The part shuts an 80 mm water line at 16 bar and up to 110 °C by a quarter turn about an upright 12.65 mm stem, which passes right through it and drives it by a 6 mm cross pin, parallel to the pipe and 21 mm above the pipe's axis. It seals in a rubber seat with a 77.4 mm bore, whose sealing band is 8 mm wide, and on two flats of that seat, 27 mm across and 36.5 mm above and below the axis, where the stem leaves. Shut, it bears 7.5 kN of water thrust, and jammed it may see 67 N m; open, it swings past the body's faces, 23 mm either side of the stem, into pipes of 80 mm bore, and 5,000 are made a year.

A thin plate crossed by a hub wastes most of a solid blank, so it is investment cast in 316 stainless steel, then bored, faced and turned on the rim.

- **Rim:** part of a 78.8 mm sphere, polished, 4 mm wide. It squeezes the seat by 0.7 mm a side. Open, it is 2 × √(39.4² − 23²) = 64 mm wide at the body's faces, clear of the 80 mm pipe.
- **Hub ends:** flat, 37.4 mm from the axis, so they press 0.9 mm into the seat's flats and seal round the stem while turning.
- **Hub:** 20 mm across, to leave the flow free, but 23 mm round the pin. At 67 N m the pin then bears on the hub with 67,000 / 17.85 / (6 × 5.15) = 121 MPa, against a yield of 205. With 20 mm it would be 187 MPa.
- **Plate:** 8 mm thick at the middle, tapering to 6 mm near the rim.

CAD program (CadQuery, mm):

```python
"""Disc."""

from math import sqrt
import cadquery as cq

RING_D = 116
DISC_D = 78.8
DISC_RIM = 4
HUB_D = 20
COLLAR_D = 23
HUB_END = 37.4
PIN_D = 6
PIN_Z = 21
STEM_BORE = 12.7

r, edge = DISC_D / 2, DISC_RIM / 2
rim_y = sqrt(r**2 - edge**2)

disc = (
    cq.Workplane("XY")
    .moveTo(4, 0)
    .lineTo(3, 33)
    .lineTo(edge, 35.5)
    .lineTo(edge, rim_y)
    .threePointArc((0, r), (-edge, rim_y))  # spherical rim
    .lineTo(-edge, 35.5)
    .lineTo(-3, 33)
    .lineTo(-4, 0)
    .close()
    .revolve(360, (0, 0, 0), (1, 0, 0))
)

collar, pin_boss = 3 - HUB_END, PIN_Z - 7  # the upper collar runs on down round the pin
hub = (
    cq.Workplane("XZ")
    .polyline([
        (0, -r),
        (COLLAR_D / 2, -r),
        (COLLAR_D / 2, collar),
        (HUB_D / 2, collar + 2),
        (HUB_D / 2, pin_boss - 6),
        (COLLAR_D / 2, pin_boss),
        (COLLAR_D / 2, r),
        (0, r),
    ])
    .close()
    .revolve(360, (0, 0, 0), (0, 1, 0))
)

stem_bore = cq.Workplane("XY").circle(STEM_BORE / 2).extrude(DISC_D, both=True)
pin_hole = cq.Workplane("YZ").center(0, PIN_Z).circle(PIN_D / 2).extrude(DISC_D, both=True)

result = (
    disc.union(hub)
    .intersect(cq.Workplane("XY").box(RING_D, RING_D, 2 * HUB_END))
    .cut(stem_bore)
    .cut(pin_hole)
)
```
